Please draw the cross member that joins the free ends of the two arms under a massage table's face cushion. It keeps them parallel, and people will grab it when they adjust the rest.

The arms are plates 6 mm thick, with their inner faces 240 mm apart. Each has a 6.6 mm hole, 190 mm from the hinge axis and 7 mm above it, for an M6 screw that enters from outside and reaches 10 mm past the inner face. The cushion's support plate lies 19 mm above the hinge axis, so there are 12 mm over the holes' centres. Its opening for the face leaves the middle 76 mm of the line between the holes uncovered.

At worst, the whole 80 N allowed on the face rest hangs on the middle of this member. It is in sight, touched and wiped daily. One per table, 100 tables a year.

A round bar is pleasant to grip and needs no lining up with its screws. I choose 12 mm of 6061, turned to 240 mm so that its end faces set the distance between the arms.

With 80 N on the middle, and the ends taken as free to turn, the moment is 80 × 0.24 / 4 = 4.8 N m. That gives 28 MPa in the solid bar, far below what 6061 bears. The end threads decide the diameter as much as the load does: round an M6 hole, 12 mm leave a 3 mm wall.

Each end is tapped 12 mm deep, so the screws' 10 mm never reach the bottom and always clamp the arm. The bar's top stays 6 mm below the cushion's plate. That is too little for a finger, so under the plate a hand holds the bar from below, between thumb and fingertips, where it reaches 18 mm under the plate. Only in the middle, below the opening for the face, can two fingers hook over it; a whole hand has no room to close round it.

The edges are lightly chamfered, and the bar is anodised to match the bright parts around it and to stand up to wiping.

The model, in CadQuery:

```python
"""Cradle tie. z runs along the bar, parallel to the hinge axis; the origin is the bar's middle, 190 mm from that axis and 7 mm above it."""

import cadquery as cq

PITCH = {2: 0.4, 3: 0.5, 4: 0.7, 5: 0.8, 6: 1, 8: 1.25, 10: 1.5, 12: 1.75}
LEAD_IN = 0.4
BARREL_Y = 119
LINING_T = 1
TIE_D, TIE_L = 12, 2 * (BARREL_Y + LINING_T)  # the rod between the arms' outer screws


def tapped(m, depth):
    """Cutter for a tapped hole up from the origin, drilled three pitches deeper than the thread."""
    pitch = PITCH[m]
    r = round(m - pitch + 0.01, 1) / 2
    drilled = depth + 3 * pitch
    return (
        cq.Workplane("XZ")
        .polyline([(0, -0.5), (m / 2, -0.5), (m / 2, depth), (r, depth), (r, drilled), (0, drilled + 0.6 * r)])
        .close()
        .revolve(360, (0, 0), (0, 1))
    )


hole = tapped(6, 12).translate((0, 0, -TIE_L / 2))

result = (
    cq.Workplane("XY")
    .circle(TIE_D / 2)
    .extrude(TIE_L / 2, both=True)
    .faces("<Z or >Z")
    .edges()
    .chamfer(LEAD_IN)
    .cut(hole)
    .cut(hole.mirror("XY"))
)
```
